- Holds a right-angle reducer upright inside a telescopic fork, and a chain anchor above it.
- Datum: the reducer's face is x 0, its shaft axis y 0, the housing's underside z 0. The axis lies at z 43.
- Reducer: 40 mm spigot, 3 mm long; four M5 threads on a 52 mm circle, at 45°.
- Its pinion points to −x: a 28 mm hub to x −22, then teeth 84 mm across.
- Floor below, at z −1, under a steel shim that is picked from 0.8 to 1.2 mm thick to set the teeth's backlash. Fastened from underneath: M6 screws at x −10, y ±28 and ±52; 6 mm dowels at y ±40.
- Anchor on top, at z 76: M5 screws at x −10, y −4.1 and 31.9.
- Loads: 600 N along y and 220 N down at the teeth, x −29; up to 300 N from a chain.
- Keep it light. One per fork, 120 a year.

Everything here hangs on one bore and two faces being square, so the housing is a single block of aluminium, milled all over. It is 20 × 120 × 76 mm and weighs about 0.4 kg; steel would weigh 1.2 kg.

The teeth begin 22 mm from the reducer's face. A 20 mm thickness leaves them 2 mm and keeps the load's overhang short. The 40 mm bore goes right through: it centres the spigot and then gives the 28 mm hub 6 mm of room all round.

The reducer's screws enter from the pinion's side in counterbores 12 mm deep, so their heads stay clear of the teeth.

Most of the load tries to tip the block along y. That is why it is 120 mm long, with the outer screws 104 mm apart. The dowels, 80 mm apart, bring it back to the same place after a repair, and the same shim brings it back to the same height.

CAD program (CadQuery, mm):

```python
"""Gear housing. Seats the reducer round the pinion's hub, and carries the chains' anchor."""

import math
import cadquery as cq

FOOT_T = 15
MIDDLE_Z = 109
ANCHOR_PITCH = 36
ANCHOR_Y = 448
MODULE = 2
TEETH = 40
PITCH, PITCH_R = math.pi * MODULE, MODULE * TEETH / 2
RACK_Y = 54
RACK_H = 14
RACK_SEAT = 2
DRIVE_Y, DRIVE_Z = RACK_Y + 60.5 * PITCH, MIDDLE_Z + RACK_SEAT - RACK_H + MODULE - PITCH_R  # under the rack over the whole travel
HOUSING_W, HOUSING_L, HOUSING_H, SHIM_T = 20, 120, 76, 1
HOUSING_SCREW_YS, HOUSING_DOWEL_Y = (-52, -28, 28, 52), 40
REDUCER_SPIGOT_D = 40
REDUCER_PCD = 52
METRIC = {5: dict(pitch=0.8, clear=5.5, bore=10), 6: dict(pitch=1, clear=6.6, bore=11)}
MOUTH = 0.4  # lead-in chamfer of tapped and reamed holes
DOWEL_PRESS = 0.02
POINT = math.tan(math.radians(20))  # of a 140 degree drill


def blind_hole(size, depth, pilot_d, pilot_depth):
    """A blind hole with its lead-in and drilled pilot, from the origin up."""
    r, pilot_r = size / 2, pilot_d / 2
    return (
        cq.Workplane("XZ")
        .polyline([
            (0, 0),
            (r + MOUTH, 0),
            (r, MOUTH),
            (r, depth),
            (pilot_r, depth),
            (pilot_r, pilot_depth),
            (0, pilot_depth + pilot_r * POINT),
        ])
        .close()
        .revolve(360, (0, 0, 0), (0, 1, 0))
    )


def tapped(size, depth):
    pitch = METRIC[size]["pitch"]
    return blind_hole(size, depth, size - pitch, depth + 1.5 * pitch + 0.1)


def reamed(size, depth):
    return blind_hole(size, depth, round(size - 0.2, 1), depth + 0.6)


def both(half):
    return (-half, half)


HOUSING_Z = FOOT_T + SHIM_T
AXIS_Z, SPIGOT_LEAD, REDUCER_SCREW_SINK = DRIVE_Z - HOUSING_Z, 0.6, 12
REDUCER_SCREW_PITCH = REDUCER_PCD / 2**0.5

# block, with the reducer's spigot bore
housing = (
    cq.Workplane("XY")
    .box(HOUSING_W, HOUSING_L, HOUSING_H, centered=(True, True, False))
    .translate((-HOUSING_W / 2, 0, 0))
    .faces(">X")
    .workplane(origin=(0, 0, AXIS_Z))
    .hole(REDUCER_SPIGOT_D)
    .faces(">X")
    .edges("%CIRCLE")
    .chamfer(SPIGOT_LEAD)
)

# reducer screws, at 45 degrees on their bolt circle
housing = (
    housing.faces("<X")
    .workplane(origin=(-HOUSING_W, 0, AXIS_Z))
    .rarray(REDUCER_SCREW_PITCH, REDUCER_SCREW_PITCH, 2, 2)
    .cboreHole(METRIC[5]["clear"], METRIC[5]["bore"], REDUCER_SCREW_SINK)
)

# screws and dowels in the underside
screw_hole = tapped(6, 13)
for y in HOUSING_SCREW_YS:
    housing = housing.cut(screw_hole.translate((-HOUSING_W / 2, y, 0)))

dowel_hole = reamed(6 - DOWEL_PRESS, 9)
for y in both(HOUSING_DOWEL_Y):
    housing = housing.cut(dowel_hole.translate((-HOUSING_W / 2, y, 0)))

# the anchor's screws in the top
anchor_hole = tapped(5, 9.3).rotate((0, 0, 0), (1, 0, 0), 180)
for y in both(ANCHOR_PITCH / 2):
    housing = housing.cut(anchor_hole.translate((-HOUSING_W / 2, ANCHOR_Y + y - DRIVE_Y, HOUSING_H)))

result = housing
```
